The rear panel of a tall bookcase keeps the case square and lets wall screws through. Measure heights from the floor and widths from the case's centre.

- It drops into a recess 896 wide and 6 deep, between the floor board (top at 130) and the case top (underside at 2352).
- In front of it lie three members that can take fixings: a rail at 130–187, a shelf at 716–738 and a wall cleat at 2276–2352.
- Two 5 mm wall screws must pass through panel and cleat into studs 406 apart, whose position is unknown. The cleat will be cut to the panel's pattern and carries the screw heads.
- A climber may push the case sideways with 200 N near the top.
- The front is seen between the books.
- 120 a year, low cost.

A thin sheet resists racking well: 200 N across this width is under 0.1 MPa. I choose 6 mm cherry-veneered plywood, which fills the recess, looks right between the books and hardly moves with humidity. It is routed to 895 x 2221, 1 mm short each way, so it drops in without trimming.

Nine countersunk holes for 3 mm screws stand in three rows, at 158.5, 727 and 2314, on the middle of the rail, shelf and cleat.

Unknown studs call for slots. One long slot would split the cleat nearly from end to end, so I use seven, 6 wide and 118 between end centres, in two staggered rows 26 apart. Together they cover 826 mm without a gap. Two stud spacings are 812, so two studs always fall in reach.

The model, in FreeCAD:

```python
"""Back, lying flat with its rear face up: x is the height from the floor, y the width from the case's centre."""

import FreeCAD as App
import Part
from FreeCAD import Vector

HEIGHT = 2388
CASE_W = 914
T = 18  # boards and plywood
EASE = 1  # play of a board that only fills a space
INSIDE_W = CASE_W - 2 * T
FLOOR_Z = 130
TOP_Z = HEIGHT - T
BACK_T = 6
BACK_REBATE = 9
BACK_Z = (FLOOR_Z, TOP_Z - T)
BACK_W = INSIDE_W + 2 * BACK_REBATE - EASE
SHELF_T = 22
FIXED_Z = (716, 716 + SHELF_T)
LOW_RAIL_H = 57
CLEAT_H = 76
BACK_SCREW_X = (-380, 0, 380)
BACK_SCREW_Z = (FLOOR_Z + LOW_RAIL_H / 2, sum(FIXED_Z) / 2, BACK_Z[1] - CLEAT_H / 2)
SLOT_L, SLOT_W, SLOT_ROW = 118, 6, 13  # two staggered rows reach two studs a case, wherever they lie
WALL_SLOTS = [(SLOT_L * i, -SLOT_ROW if i % 2 else SLOT_ROW) for i in range(-3, 4)]
SCREWS = {"Top": (4, 45), "Bracket": (5, 50), "Bar": (3, 20), "Tread": (5, 50), "Hook": (4, 35), "Back": (3, 20)}
SCREW_D = {use: d for use, (d, length) in SCREWS.items()}
SCREW_PLAY = 0.5

back = Part.makeBox(BACK_Z[1] - EASE - BACK_Z[0], BACK_W, BACK_T, Vector(BACK_Z[0], -BACK_W / 2, 0))

hole_r = (SCREW_D["Back"] + SCREW_PLAY) / 2
head_r = SCREW_D["Back"]
cuts = []
for z in BACK_SCREW_Z:
    for x in BACK_SCREW_X:
        cuts.append(Part.makeCylinder(hole_r, BACK_T, Vector(z, x, 0)))
        cuts.append(Part.makeCone(0, head_r, head_r, Vector(z, x, BACK_T - head_r)))

r, h = SLOT_W / 2, SLOT_L / 2
outline = Part.Wire([
    Part.LineSegment(Vector(r, -h, 0), Vector(r, h, 0)).toShape(),
    Part.Arc(Vector(r, h, 0), Vector(0, h + r, 0), Vector(-r, h, 0)).toShape(),
    Part.LineSegment(Vector(-r, h, 0), Vector(-r, -h, 0)).toShape(),
    Part.Arc(Vector(-r, -h, 0), Vector(0, -h - r, 0), Vector(r, -h, 0)).toShape(),
])
slot = Part.Face(outline).extrude(Vector(0, 0, BACK_T))
cuts += [slot.translated(Vector(BACK_SCREW_Z[-1] + y, -x, 0)) for x, y in WALL_SLOTS]

back = back.cut(cuts)

result = back
Part.show(result)
```
